Driven straight by the motor of a small servo, this gear brings 17,300 rpm down to about 3,500, with 19 mN m at the motor's pinion when stalled. That brass pinion has 12 teeth of module 0.3, shifted +0.4, on an axis 10.65 mm away, and is 2.6 mm wide, starting 0.1 mm ahead of this gear's front face; behind that face, the gear is fixed on a hardened steel spigot, 3.612 mm across and 2.3 mm long, and turns in a greased pocket of 9.2 mm radius whose end wall lies 2.4 mm back. The shop needs 400 a year.

A centre distance of 10.65 at module 0.3 makes 71 teeth in all, so the wheel has 59, a step of 4.9. They are shifted −0.4 to match the pinion, and the 18.1 diameter fits the pocket.

The load is small: 19 mN m at a 1.8 mm radius is about 10 N, and over 2 mm of face the teeth see under 60 MPa. Brass C360 carries that without hardening, and it turns and hobs easily.

The bore is 3.6, so the spigot goes in 0.012 tight. At stall the fit must pass about 83 mN m. More tightness would bring the brass round the bore near its yield, so bore and spigot are gauged. Both mouths of the bore have 0.2 chamfers, which start the spigot square and leave 1.6 of grip.

The model, in build123d:

```python
"""First wheel."""

import math
from build123d import *

STAGES = {1: (0.3, 12, 59, 0.4), 2: (0.3, 14, 58, 0.5), 3: (0.4, 11, 43, 0.4), 4: (0.5, 12, 48, 0.4)}
PRESSURE_ANGLE, BACKLASH = 20, 0.02
WHEELS = {1: (31.7, 2), 2: (26.4, 2), 3: (22.9, 3), 4: (16.4, 6)}  # Y of the front face, face width
SPIGOTS = {2: 3.6, 3: 3.5, 4: 5}  # each pinion is pressed into the wheel of the stage before
BORE_BREAK = 0.2


def tip_radius(module, teeth, shift):
    return module * (teeth / 2 + 1 + shift)


def gear_of(stage, wheel):
    """Module, teeth and shift."""
    module, pinion_teeth, wheel_teeth, shift = STAGES[stage]
    return (module, wheel_teeth, -shift) if wheel else (module, pinion_teeth, shift)


def spur_outline(module, teeth, shift):
    """Involute teeth, the first on +x."""
    alpha = math.radians(PRESSURE_ANGLE)
    base, tip = module * teeth / 2 * math.cos(alpha), tip_radius(module, teeth, shift)
    root = tip - 2.25 * module
    half = (math.pi / 2 + 2 * shift * math.tan(alpha) - BACKLASH / module) / teeth + math.tan(alpha) - alpha
    start = max(base, root)
    flank = [(r, half - math.tan(math.acos(base / r)) + math.acos(base / r)) for r in (start, start + 0.4 * (tip - start), tip)]
    polar = lambda r, a: (r * math.cos(a), r * math.sin(a))
    with BuildSketch() as outline:
        with BuildLine():
            for k in range(teeth):
                middle, step, foot = 2 * math.pi * k / teeth, 2 * math.pi / teeth, flank[0][1]
                for side in (-1, 1):
                    ThreePointArc(*(polar(r, middle + side * a) for r, a in flank))
                    if root < base:
                        Line(polar(root, middle + side * foot), polar(base, middle + side * foot))
                Line(polar(tip, middle - flank[-1][1]), polar(tip, middle + flank[-1][1]))
                Line(polar(root, middle + foot), polar(root, middle + step - foot))
        make_face()
    return outline.sketch


gear = gear_of(1, wheel=True)
width = WHEELS[1][1]
bore = SPIGOTS[2]

with BuildPart() as part:
    extrude(spur_outline(*gear), width)
    Hole(bore / 2)
    chamfer([e for e in part.edges().filter_by(GeomType.CIRCLE) if e.is_closed], BORE_BREAK)

result = part.part
```
